The front of an outdoor circuit breaker's control cabinet needs a frame that the door closes on and through which the drive and controls are reached. It is welded to a shell 1525 mm wide and 995 mm high, whose upper corners have 3.5 mm outside radii, and to a floor whose upper face is 41.5 mm above the foot. From the lower left corner the door covers 85 to 1485 mm across and 5 to 960 mm in height, and its gasket lies on the frame in a band from 5 mm outside the door's edge to 11 mm inside it. Two door dogs turn on M10 screws at 25 mm across, at heights of 125 and 805 mm; each screw reaches 6 mm beyond a 10 mm boss welded on the frame. A padlock staple stands at 59 / 465 mm, and three hinges are welded on at 1495 mm across. The yearly number is 300.

The opening should be as large as the gasket allows, because the drive and the controls are fitted and serviced through it. I cut it 1360 x 895 mm with 15 mm corner radii. At the sides the frame reaches 20 mm behind the door, which carries the gasket's band and leaves 9 mm to spare. At the top it reaches 18 mm and leaves 7 mm.

The borders differ with what they carry. On the left 105 mm remains, for the dogs and the padlock staple beside the door. On the right 60 mm is enough for the hinges. The lower border is 47 mm high, so it covers the floor's edge and its weld.

Behind each dog's boss is an 11 mm hole, since the M10 screw comes through the boss and would otherwise meet the sheet.

It is a flat blank of 1.52 mm DC01, laser-cut in one piece, so the gasket crosses no joint. The shell and the floor stiffen it once it is welded, and it is painted with them.

Hands and forearms pass the opening's edges whenever the drive or the controls are serviced, and the laser leaves these edges sharp. So they are broken by 0.3 mm on both faces, all round the opening, before the frame is welded in and painted. The break takes 0.3 mm of the width to spare beside the gasket, which still lies on flat sheet with 8.7 mm left at the sides and 6.7 mm at the top.

The part in build123d (millimetres):

```python
"""Door frame, seen from the front: x points right, y up and z to the door.

The origin is on the back face, in the middle of the lower edge, 762.5 mm right of the lower left corner."""

from math import atan2, cos, degrees, dist, radians, sin
from build123d import *

CLEAR = {4: 4.5, 5: 5.5, 6: 6.6, 8: 9, 10: 11, 12: 13.5, 16: 17.5, 20: 22, 24: 26}  # clearance holes
SHEET_T, SHEET_BEND = 1.52, 2
EDGE_BREAK = 0.3  # on cut edges that a hand meets
CABINET_LEFT = -560
CABINET_RIGHT = 965
CABINET_H = 995
CABINET_W = CABINET_RIGHT - CABINET_LEFT
CABINET_X = (CABINET_LEFT + CABINET_RIGHT) / 2
DOOR_X = 225
DOOR_Z = 482.5
DOOR_W = 1400
DOOR_H = 955
LUG_Z = (125, 465, 805)
DOG_X = -535
UP = (Align.CENTER, Align.CENTER, Align.MIN)
CUT = Mode.SUBTRACT


def polar(radius, angle, centre=(0, 0)):
    return centre[0] + radius * cos(radians(angle)), centre[1] + radius * sin(radians(angle))


def heading(a, b):
    return degrees(atan2(b[1] - a[1], b[0] - a[0]))


def toward(a, b, length):
    return polar(length, heading(a, b), a)


def outline(*corners, on=Plane.XY):
    """A polygon; a third number rounds that corner, or chamfers it if negative."""
    points = []
    for k, c in enumerate(corners):
        cut = len(c) > 2 and c[2] < 0
        points += [toward(c, corners[n % len(corners)], -c[2]) for n in (k - 1, k + 1)] if cut else [c[:2]]
    if sum(a[0] * b[1] - b[0] * a[1] for a, b in zip(points, points[1:] + points[:1])) < 0:
        points.reverse()
    with BuildSketch() as sketch:
        Polygon(*points, align=None)
        for radius in sorted({c[2] for c in corners if len(c) > 2 and c[2] > 0}):
            spots = [c[:2] for c in corners if c[2:] == (radius,)]
            fillet([v for v in sketch.vertices() if any(dist((v.X, v.Y), s) < 1e-4 for s in spots)], radius)
    return on * sketch.sketch


def rounded(length, width, radius, centre=(0, 0), z=0, rim=0):
    """A rectangle with round corners; with rim, a frame of that width."""
    with BuildSketch(Plane.XY.offset(z)) as sketch:
        with Locations(centre):
            RectangleRounded(length, width, radius)
            if rim:
                RectangleRounded(length - 2 * rim, width - 2 * rim, max(radius - rim, 0.5), mode=CUT)
    return sketch.sketch


def rounds(d, z0, z1, places=((0, 0),), on=Plane.XY, mode=Mode.ADD):
    """Round bosses between two heights over a plane."""
    with Locations(*[on.location * Pos(x, y, min(z0, z1)) for x, y in places]):
        Cylinder(d / 2, abs(z1 - z0), align=UP, mode=mode)


def holes(d, z0, z1, places=((0, 0),), on=Plane.XY):
    rounds(d, z0, z1, places, on, CUT)


def cabinet_wall():
    half, corner = CABINET_W / 2, SHEET_BEND + SHEET_T
    return outline((-half, 0), (half, 0), (half, CABINET_H, corner), (-half, CABINET_H, corner))


with BuildPart() as part:
    extrude(cabinet_wall(), SHEET_T)
    extrude(rounded(DOOR_W - 40, DOOR_H - 60, 15, (DOOR_X - CABINET_X, DOOR_Z + 12)), SHEET_T, mode=CUT)
    chamfer([e for face in part.faces().filter_by(Axis.Z) for wire in face.inner_wires() for e in wire.edges()], EDGE_BREAK)  # round the opening, on both faces
    holes(CLEAR[10], 0, SHEET_T, [(DOG_X - CABINET_X, z) for z in LUG_Z[::2]])

result = part.part
```
